This rod ties a robot's crank to its forearm, 165 mm from pin to pin, and passes push and pull of up to 2.4 kN while it swings through 95° at each end. Both pins stand out of walls at z = 0; each has a shoulder at z = 2 and then a 12 mm journal, which ends at z = 16, for a sealed 12 × 28 × 12 bearing, and the upper arm moves past at z = 19. Between walls and arm there also lie a web of the forearm, 24 mm above the upper pin's axis, and the crank's hub, 54 mm in diameter, whose axis the rod's centre line nears to 43 mm at the end stops. The lower joint must hold the rod endwise and open from the arm's side to reach a retaining ring on the pin; the upper one has to float, with its bearing from z = 2.5. Twelve are built each year for use in a dry workshop.

The gap between wall and arm is 19 mm. The rod takes 17 of it, with 1 mm free on each side, and is milled from 6061-T6 flat bar.

A shank of 20 × 17 mm carries 2.4 kN at 7 N/mm², and its elastic buckling load, near 200 kN, is far away. The lower eye is tighter: a radius of 18 mm round the 28 mm bearing leaves 4 mm on each side, about 18 N/mm² of mean pull.

The two eyes differ because their tasks do. The lower seat is bored from the arm's side down to a 1 mm lip, which holds the bearing endwise. Above the bearing, 4 mm of depth takes the retaining ring and a push-in cap. The upper seat is bored from the wall's side, and a 1.5 mm skin closes it toward the arm, so it needs no cap. Nothing holds that bearing on its pin, so it can float.

The model, in build123d:

```python
"""Rear link. The origin is on the lower pin's axis, with y toward the upper pin; the walls' face, z = 0 in the brief, lies at z = -34 here."""

import math
from typing import NamedTuple
from build123d import *

ARM_LENGTH = 165
LEAD = 0.5  # lead-in chamfer of bores, spigots and shaft ends
UNDER = 0.02  # comes off the hole for a standard pin or a bearing that is pressed in
DOWEL_SLOT = 1  # by which the slot for a pair's second dowel is longer than wide; it takes up the error of their distance
FLOAT = 1
PITCH = {2.5: 0.45, 3: 0.5, 4: 0.7, 5: 0.8, 6: 1, 8: 1.25}
DRILL_POINT, LARGEST_DRILL = 140, 25  # larger drills are flat-bottomed
LINK_W, LINK_EYE_R, LINK_HEAD_R, LINK_HEAD_L, LINK_FACES, LINK_ROUND = 20, 18, 21, 10, (-33, -16), 3
LINK_BEARING = (12, 28, 12)
LINK_WALL = 1.5
LINK_LIP = 1
FLIP = Rot(180, 0, 0)


def belt(*circles):
    """An outline of tangents and arcs round circles (x, y, r), anticlockwise; a negative r is an inside corner, and 0 a sharp one."""
    following = circles[1:] + circles[:1]
    ways = [math.atan2(b[1] - a[1], b[0] - a[0]) - math.asin((b[2] - a[2]) / math.dist(a[:2], b[:2])) for a, b in zip(circles, following)]
    touch = lambda c, way: (c[0] + c[2] * math.sin(way), c[1] - c[2] * math.cos(way))
    with BuildSketch() as outline:
        with BuildLine():
            for circle, after, come, go in zip(circles, following, ways[-1:] + ways, ways):
                if circle[2]:
                    turn = (go - come) % math.tau if circle[2] > 0 else -((come - go) % math.tau)
                    ThreePointArc(touch(circle, come), touch(circle, come + turn / 2), touch(circle, go))
                Line(touch(circle, go), touch(after, go))
        make_face()
    return outline.sketch


def slab(outline, start, end, plane=Plane.XY, mode=Mode.ADD):
    """Extrudes an outline between two heights over a plane."""
    extrude(plane.offset(start) * outline, amount=end - start, dir=plane.z_dir, mode=mode)


def face_at(part, axis, height):
    return part.faces().filter_by(axis).filter_by_position(axis, height - 0.01, height + 0.01).sort_by(SortBy.AREA)[-1]


class Holes(NamedTuple):
    """Equal holes; each place lies on the face, its z pointing out of the metal."""
    kind: str  # drilled, tapped, reamed, bored, milled, or slotted along the place's x
    places: list
    d: float
    depth: float
    through: bool = False
    counterbore: tuple = (0, 0)
    countersink: float = 0
    fine: float = 0

    @property
    def pitch(self):
        return self.fine or PITCH[self.d]

    @property
    def pilot(self):
        """Diameter and full depth of the drill that goes first."""
        if self.kind == "tapped":
            return math.ceil(round(self.d - self.pitch, 2) * 10) / 10, self.depth + (0 if self.through else 3 * self.pitch)
        if self.kind == "reamed":
            return round(self.d - (0.2 if self.d < 13 else 0.5), 1), self.depth + (0 if self.through else 1)
        return self.d, self.depth

    @property
    def seats(self):
        """Where the screws' heads bear."""
        return [place * Pos(0, 0, -self.counterbore[1]) for place in self.places]

    def sketch(self):
        r, (wide, deep), (pilot, drilled) = self.d / 2, self.counterbore, self.pilot
        if wide:
            corners = [(wide / 2, 0), (wide / 2, -deep), (r, -deep)]
        else:
            lead = self.countersink / 2 - r if self.countersink else LEAD * (self.kind in ("reamed", "bored", "milled"))
            corners = [(r + lead, 0), (r, -lead)] if lead else [(r, 0)]
        corners.append((r, -self.depth))
        if drilled > self.depth:
            corners += [(pilot / 2, -self.depth), (pilot / 2, -drilled)]
        point = 0 if self.through or self.kind in ("bored", "milled") or pilot > LARGEST_DRILL else pilot / 2 / math.tan(math.radians(DRILL_POINT / 2))
        with BuildSketch(Plane.XZ) as section:
            Polygon((0, 0), (0, -drilled - point), *corners[::-1], align=None)
        return section.sketch


def slot_outline(width):
    return belt((-DOWEL_SLOT / 2, 0, width / 2), (DOWEL_SLOT / 2, 0, width / 2))


def dowel_slot(width, depth):
    with BuildPart() as slot:
        slab(slot_outline(width + 2 * LEAD), -LEAD, LEAD)
        chamfer(face_at(slot, Axis.Z, -LEAD).edges(), LEAD)
        slab(slot_outline(width), -depth, -LEAD)
    return slot.part


def drill(*patterns):
    for holes in patterns:
        cutter = dowel_slot(holes.d, holes.depth) if holes.kind == "slotted" else revolve(holes.sketch(), Axis.Z, mode=Mode.PRIVATE)
        add([place * cutter for place in holes.places], mode=Mode.SUBTRACT)


def on_top(z, points):
    return [Pos(x, y, z) for x, y in points]


def underneath(z, points):
    return [Pos(x, y, z) * FLIP for x, y in points]


CENTRE = [(0, 0)]
LINK_T = LINK_FACES[1] - LINK_FACES[0]
PIN_SHOULDER = LINK_FACES[0] + LINK_LIP
LINK_BEARING_Z = (PIN_SHOULDER, PIN_SHOULDER + FLOAT / 2)  # the lower bearing holds the link by a lip, and is held by a circlip; the upper one floats on its pin
LINK_HOLES = {"lower eye": Holes("milled", underneath(LINK_FACES[0], CENTRE), LINK_BEARING[1] - 4, LINK_T, True),
              "lower seat": Holes("bored", on_top(LINK_FACES[1], CENTRE), LINK_BEARING[1] - UNDER, LINK_T - LINK_LIP),
              "upper eye": Holes("milled", underneath(LINK_FACES[0], [(0, ARM_LENGTH)]), LINK_BEARING[1] - 4, LINK_T - LINK_WALL),
              "upper seat": Holes("bored", underneath(LINK_FACES[0], [(0, ARM_LENGTH)]), LINK_BEARING[1] - UNDER, LINK_BEARING_Z[1] + LINK_BEARING[2] - LINK_FACES[0])}


def link_outline():
    blend, chin = LINK_W / 2 + 12, (0, ARM_LENGTH - LINK_HEAD_L, LINK_HEAD_R)
    return belt((0, 0, LINK_EYE_R), (blend, 21, -12), (blend, chin[1] - 25, -12), chin, (0, ARM_LENGTH, LINK_HEAD_R), chin, (-blend, chin[1] - 25, -12), (-blend, 21, -12))


with BuildPart() as link:
    slab(link_outline(), *LINK_FACES)
    fillet(face_at(link, Axis.Z, LINK_FACES[0]).edges() + face_at(link, Axis.Z, LINK_FACES[1]).edges(), LINK_ROUND)
    drill(*LINK_HOLES.values())

result = link.part
```
